A battery door on a robot's plastic shell is opened for every battery exchange, and its screws need lasting threads behind the 3 mm ABS wall. From the centre of the 176 × 116 mm opening, M4 × 12 screws come from outside at x = ±98, y = ±40, through the 3 mm door and 5.5 mm holes in the wall; one part serves the two screws on each side, must stay in place while the door is off, and must not reach into the opening. That makes 400 a year.

ABS of 3 mm would soon lose an M4 thread that is used again and again, so the threads go into metal: a 4 mm aluminium strip, laser-cut and tapped. Four millimetres give nearly six turns at 0.7 mm pitch, and the 12 mm screw still comes right through.

The strip measures 16 × 100 mm, with its two threads 80 mm apart. Centred on the screws it starts at x = 90, which leaves 2 mm to the opening's edge. One piece for both screws keeps their pitch right, and cannot spin as two loose nuts would.

It is bonded to the inside of the wall. The screws pull it against the wall, so the glue only has to hold it while the door is off.

The model, in build123d:

```python
"""Door strip. Bonded inside the shell, beside the opening; it has the threads for the door's screws.

The origin is the strip's own middle, at x = 98 or -98 from the opening's centre, on the face that is bonded to the wall; z points into the robot."""

from build123d import *

PLATE_T = 4  # thickness of the strip
DOOR_SCREW_PITCH = 80
DOOR_STRIP = (16, 100, 3)
DOOR_STRIP_TAPS = [(0, -DOOR_SCREW_PITCH / 2), (0, DOOR_SCREW_PITCH / 2)]

with BuildPart() as strip:
    with BuildSketch():
        RectangleRounded(*DOOR_STRIP)
        with Locations(*DOOR_STRIP_TAPS):
            Circle(2, mode=Mode.SUBTRACT)
    extrude(amount=PLATE_T)

result = strip.part
```
